Cover the left driving wheel of a sweeping robot and hold its swinging arm. Datum: deck centre and top, x forward, y left. The arm pivots at x 8, z 16 on a 28 mm sleeve (y 92.5 to 96.8) and an 8 mm stub (y 130 to 134), and is laid in from above. The 68 mm wheel, at x −45, z −4, fills y 97 to 113; the gear case beside it reaches y 128, and its screw heads y 129.8. The arm must stop where its top edge over the axle is 18 mm up, carrying 13 N and knocks. A 7 mm spring pushes up with 6 N at x −12, y 121, z 44. A switch with ears 16 mm apart sits at x −10, y 107, z 40, reachable from above. A lower shell's walls and its three lugs, 7 mm wide, end at z 5; its saddles rise under the pivot, to z 11.3 at the sleeve and 14.6 at the stub, as wide as sleeve and stub; 2.9 mm self-tapping screws rise to z 11 at (−34.5, 138.5), (−93, 112) and (−15, 88). The bin's side is at y 73, the roller's motor at x 28, the upper deck at z 68. 100 a year.

The arm is laid in from above, so the pivot is split. This shell brings the upper halves of both seats, 0.3 mm over sleeve and stub, with open slots below that drop over them.

The upper stop is a rib over the axle, at x −47 to −43. Seen from the side, the wheel's load goes straight up into it; the sideways offset leaves about 5 N on each pivot seat.

The body is a 2 mm shell, 114 mm long, with its roof at z 53. A lower bulge, up to z 46, covers the gear case outside the wheel. In the roof a 22 × 16 mm pocket, open at the top, takes the switch and its screws. A post with a small peg centres the spring at z 44.

Three lugs take self-tapping screws from below, and their skirts hood the lower shell's lugs at the joint.

Seats, rib, pocket and rounded walls in one hollow piece would need a costly mould with slides. At 100 a year I sinter it in PA12.

CAD program (CadQuery, mm):

```python
"""Upper shell left."""

import math
import cadquery as cq

SIDES = (1, -1)
DECK = 38  # top of the base above the floor
WALL = 2
SHELL_X, SHELL_Y, SHELL_H, SHELL_BACK_R = (-88, 26), (93, 121), (-15, 53), 22
BULGE_X, BULGE_Y, BULGE_H, BULGE_CROWN, BULGE_CREASE, SEAM = -72, 133, 46, 3, -21, 5
LUGS, LUG_D, LUG_H, LUG_SPIGOT = [(-34.5, 138.5), (-93, 112), (-15, 88)], 10, 13, 7
BULGE_R, COVE = 6.5, 4
POCKET_AT, POCKET, POCKET_H = (-10, 107), (22, 16), (35, 40)
STAGES = [(0.5, 12, 48), (0.7, 12, 45), (0.8, 12, 42)]
SHAFTS = [sum(m * (p + g) / 2 for m, p, g in STAGES[:k]) for k in range(4)]
ARM = SHAFTS[3]
WHEEL_D = 68
PIVOT_X = 8
PIVOT_H = 16
ARM_Y = 114
ARM_ANGLE = math.degrees(math.asin((DECK + PIVOT_H - WHEEL_D / 2) / ARM))
ARM_R, CASE_WALL, CASE_H, SLEEVE, SLEEVE_D, STUB_D = (15, 21.5), 2.5, 11.5, (-21.5, -17.2), 28, 8
SPRING_AT = (-12, 121)
SPRING_H = (28, 44)
SPRING_D = 7
SWITCH_PITCH = 16


def polar(r, angle, about=(0, 0)):
    return about[0] + r * math.cos(math.radians(angle)), about[1] + r * math.sin(math.radians(angle))


def rod(d, z0, z1, at=((0, 0),)):
    return cq.Workplane("XY", origin=(0, 0, z0)).pushPoints(list(at)).circle(d / 2).extrude(z1 - z0)


def cross_rod(d, y0, y1, x, z):
    """A rod along y."""
    return cq.Workplane("XZ", origin=(x, y1, z)).circle(d / 2).extrude(y1 - y0)


def block(x, y, z):
    return cq.Workplane("XY", origin=(x[0], y[0], z[0])).box(x[1] - x[0], y[1] - y[0], z[1] - z[0], centered=False)


def raised(sketch, z0, z1):
    return cq.Workplane("XY", origin=(0, 0, z0)).placeSketch(sketch).extrude(z1 - z0)


def ears(points, roots, d, z0, z1):
    """Round-ended lugs, each from its hole to a root in the wall."""
    lugs = cq.Workplane("XY")
    for (x, y), (u, v) in zip(points, roots):
        length = math.dist((x, y), (u, v))
        lugs = lugs.add(
            cq.Workplane(cq.Plane((x, y, z0), (u - x, v - y, 0), (0, 0, 1)))
            .moveTo(0, -d / 2)
            .lineTo(length, -d / 2)
            .lineTo(length, d / 2)
            .lineTo(0, d / 2)
            .threePointArc((-d / 2, 0), (0, -d / 2))
            .close()
            .extrude(z1 - z0)
        )
    return lugs.combine()


def crowned(inset, corners, fillets):
    """A plan with the bulge's crowned outer side, closed over the given corners."""
    front, outer = SHELL_X[1] - inset, BULGE_Y - inset
    outline = cq.Workplane("XY").moveTo(BULGE_CREASE, outer)
    for x, y in corners:
        outline = outline.lineTo(x, y)
    outline = (
        outline.lineTo(front, outer + 1)
        .threePointArc((PIVOT_X - 4, outer + BULGE_CROWN), (BULGE_CREASE, outer))
        .close()
    )
    sketch = cq.Sketch().face(outline.val())
    for (x, y), r in [((front, outer + 1), 9 - inset), ((BULGE_CREASE, outer), 10 + inset)] + fillets:
        sketch = sketch.vertices(cq.selectors.NearestToPointSelector((x, y, 0))).fillet(r).reset()
    return sketch


def bulge_plan(inset):
    front, rear, outer = SHELL_X[1] - inset, BULGE_X + inset, BULGE_Y - inset
    return crowned(inset, [(rear, outer), (rear, SHELL_Y[0] + 8), (front, SHELL_Y[0] + 8)], [])


def shell_plan(inset):
    rear, front = SHELL_X[0] + inset, SHELL_X[1] - inset
    inner, wall = SHELL_Y[0] + inset, SHELL_Y[1] - inset
    bulge, outer = BULGE_X + inset, BULGE_Y - inset
    corners = [(bulge, outer), (bulge, wall), (rear, wall), (rear, inner), (front, inner)]
    radii = [3 - inset, COVE + inset, 3 - inset, 3 - inset, 3 - inset]
    return crowned(inset, corners, list(zip(corners, radii)))


def cove():
    """Blends the bulge into the wall: up its rear, along its top and round both corners."""
    wall, knee, rear, front = SHELL_Y[1], BULGE_H - BULGE_R, BULGE_X + BULGE_R, SHELL_X[1] - BULGE_R
    r = BULGE_R + COVE
    path = (
        cq.Workplane("XZ", origin=(0, wall, 0))
        .moveTo(rear - r, SEAM)
        .lineTo(rear - r, knee)
        .threePointArc(polar(r, 135, (rear, knee)), (rear, knee + r))
        .lineTo(front, knee + r)
        .threePointArc(polar(r, 45, (front, knee)), (front + r, knee))
    )
    return (
        cq.Workplane("XY", origin=(0, 0, SEAM))
        .moveTo(BULGE_X - COVE, wall - 1.5)
        .lineTo(BULGE_X + 1, wall - 1.5)
        .lineTo(BULGE_X + 1, wall + COVE)
        .lineTo(BULGE_X, wall + COVE)
        .threePointArc(polar(COVE, -45, (BULGE_X - COVE, wall + COVE)), (BULGE_X - COVE, wall))
        .close()
        .sweep(path)
    )


def shell_body(inset):
    (rear, front), top, bulge = SHELL_X, SHELL_H[1] - inset, BULGE_H - inset
    side = raised(bulge_plan(inset), SEAM, bulge).faces(">Z").edges("not <Y").fillet(BULGE_R - inset)
    body = (
        block((rear + inset, front - inset), (SHELL_Y[0] + inset, SHELL_Y[1] - inset), (SEAM, top))
        .edges("<X and >Z")
        .fillet(SHELL_BACK_R - inset)
    )
    if not inset:
        body = body.faces("|Y").edges("not <Z").fillet(1.5)
    body = body.union(side)
    if not inset:
        body = body.union(cove())
    return body.intersect(raised(shell_plan(inset), SEAM, top))


def arm(y0, y1):
    """The raised arm's outline in the side view, extruded along y."""
    lean = math.degrees(math.asin((ARM_R[1] - ARM_R[0]) / ARM))
    angle, pivot = 180 + ARM_ANGLE, (PIVOT_X, PIVOT_H)
    tip = polar(ARM, angle, pivot)
    small = [polar(ARM_R[0], angle + s * (90 + lean), pivot) for s in SIDES]
    large = [polar(ARM_R[1], angle + s * (90 + lean), tip) for s in SIDES]
    return (
        cq.Workplane("XZ", origin=(0, y1, 0))
        .moveTo(*small[0])
        .threePointArc(polar(-ARM_R[0], angle, pivot), small[1])
        .lineTo(*large[1])
        .threePointArc(polar(ARM_R[1], angle, tip), large[0])
        .close()
        .extrude(y1 - y0)
    )


LUG_ROOTS = [(LUGS[0][0], BULGE_Y - 1), (SHELL_X[0] + 1, LUGS[1][1]), (LUGS[2][0], SHELL_Y[0] + 1)]
PIVOT_SEATS = [(SLEEVE_D + 0.3, SHELL_Y[0], ARM_Y + SLEEVE[1] - 0.3), (STUB_D + 0.3, ARM_Y + CASE_H + CASE_WALL + 2.3, BULGE_Y + 1.3)]  # bore, from, to

(x, y), (deep, wide), roof = POCKET_AT, POCKET, SHELL_H[1] - 1

# hoods the lower shell's lugs
hoods = (
    ears(LUGS, LUG_ROOTS, LUG_D, 0.3, SEAM)
    .cut(ears(LUGS, LUG_ROOTS, LUG_SPIGOT + 0.4, 0.3, SEAM))
    .cut(raised(shell_plan(-0.2), 0.3, SEAM))
)

shell = (
    shell_body(0)
    .union(ears(LUGS, LUG_ROOTS, LUG_D, SEAM, LUG_H))
    .union(hoods)
    .cut(shell_body(WALL))
    .cut(rod(2.4, SEAM, LUG_H, LUGS))
    .cut(rod(4, LUG_H - 1, LUG_H, LUGS))
    .union(block((x - deep / 2 - WALL, x + deep / 2 + WALL), (SHELL_Y[0] + 1, y + wide / 2 + WALL), (POCKET_H[0], roof)))
    .cut(block((x - deep / 2, x + deep / 2), (y - wide / 2, y + wide / 2), (POCKET_H[1], SHELL_H[1])))
)

# Seats of the drop switch, the spring and the pivot, and the arm's upper stop
shell = (
    shell.cut(block((x - 5.2, x + 5.2), (y - 3.2, y + 3.2), POCKET_H))
    .cut(rod(1.7, *POCKET_H, [(x + s * SWITCH_PITCH / 2, y) for s in SIDES]))
    .cut(cross_rod(3, SHELL_Y[0] - 7, SHELL_Y[0] + 7, x, POCKET_H[1] + 2))
    .union(rod(SPRING_D + 2, SPRING_H[1], BULGE_H - 0.5, [SPRING_AT]))
    .union(rod(SPRING_D - 2.2, SPRING_H[1] - 2.5, SPRING_H[1], [SPRING_AT]))
)
stop = block((-47, -43), (ARM_Y + 2, ARM_Y + CASE_H), (SEAM, BULGE_H - 1)).cut(arm(ARM_Y + 1, ARM_Y + CASE_H + 1))
shell = shell.union(stop)
for d, y0, y1 in PIVOT_SEATS:
    seat = (max(y0, SHELL_Y[0] + 1), y1)
    shell = (
        shell.union(block((PIVOT_X - d / 2 - 2.5, PIVOT_X + d / 2 + 2.5), seat, (SEAM, PIVOT_H + d / 2 + 3)))
        .cut(block((PIVOT_X - d / 2, PIVOT_X + d / 2), (y0, y1), (SEAM, PIVOT_H)))
        .cut(cross_rod(d, y0, y1, PIVOT_X, PIVOT_H))
    )

result = shell
```
